Water pressure lengthens one side of a soft silicone finger; the other side, which touches a live jellyfish, must not stretch, so that the finger curls towards it. This part is that gripping side. The finger is 9 mm wide and 136 mm long. From its root end, a thick rubber pad takes up the first 14.5 mm. Beyond it the face to be lined runs straight to 21 mm, bends outward over an arc of R29.85 through 45°, and runs straight to the tip. The pressure pulls along the finger with about 0.9 N. It has to bend freely through some 140° at least 80 times, in salt water, without coming off the rubber. 120 a year.

It must be stiff in tension and limp in bending, which means thin fibres and not a film. I choose a pressed nonwoven of polyamide and polyurethane nanofibre. Liquid silicone soaks into it while the finger is cast, so the bond is through the fabric and not just on its surface.

At 0.15 mm thick and the full 9 mm wide, the 0.9 N pull makes 0.9 / (9 x 0.15) = 0.7 N/mm², which is light for such fibres. Full width also puts the same soft, flat face against the animal everywhere.

The sheet starts at 14.5 mm, where the pad ends, and runs to the tip. It is cut flat as a plain strip and takes the 45° bend when it is laid in the mould.

CAD program (CadQuery, mm):

```python
"""Fibre sheet, bent as it lies in the finger.

The origin is the centre of the 45° bend, not the finger's root end; x runs along the straight part towards the tip, where the gripping face looks down at z = -30.
"""

import math
import cadquery as cq

HOLDER_L = 18
FINGER_W, FINGER_L = 9, 136
FIBRE_T = 0.15
ROOT_OUT = 3  # the root's end stands this far out of the holder, an 18 mm long clamp that fixes the finger to the gripper's palm
HELD_L = ROOT_OUT + HOLDER_L
BOW, BOW_R = 45, 30
BOW_END = HELD_L + BOW_R * math.radians(BOW)
BOW_MID = (HELD_L + BOW_END) / 2
PAD_L = 14.5


def station(along, height=0):
    """The point (x, z) so far along a finger, and so high over its gripping face."""
    on_bow = min(max(along, HELD_L), BOW_END)
    angle = (BOW_END - on_bow) / BOW_R
    x, z = along - on_bow, height - BOW_R
    return (x * math.cos(angle) + z * math.sin(angle), z * math.cos(angle) - x * math.sin(angle))


width = FINGER_W
low = 0
high = FIBRE_T
start = PAD_L
end = FINGER_L

band = (
    cq.Workplane("XZ")
    .moveTo(*station(start, low))
    .lineTo(*station(HELD_L, low))
    .threePointArc(station(BOW_MID, low), station(BOW_END, low))
    .lineTo(*station(end, low))
    .lineTo(*station(end, high))
    .lineTo(*station(BOW_END, high))
    .threePointArc(station(BOW_MID, high), station(HELD_L, high))
    .lineTo(*station(start, high))
    .close()
    .extrude(width / 2, both=True)
)

result = band
```
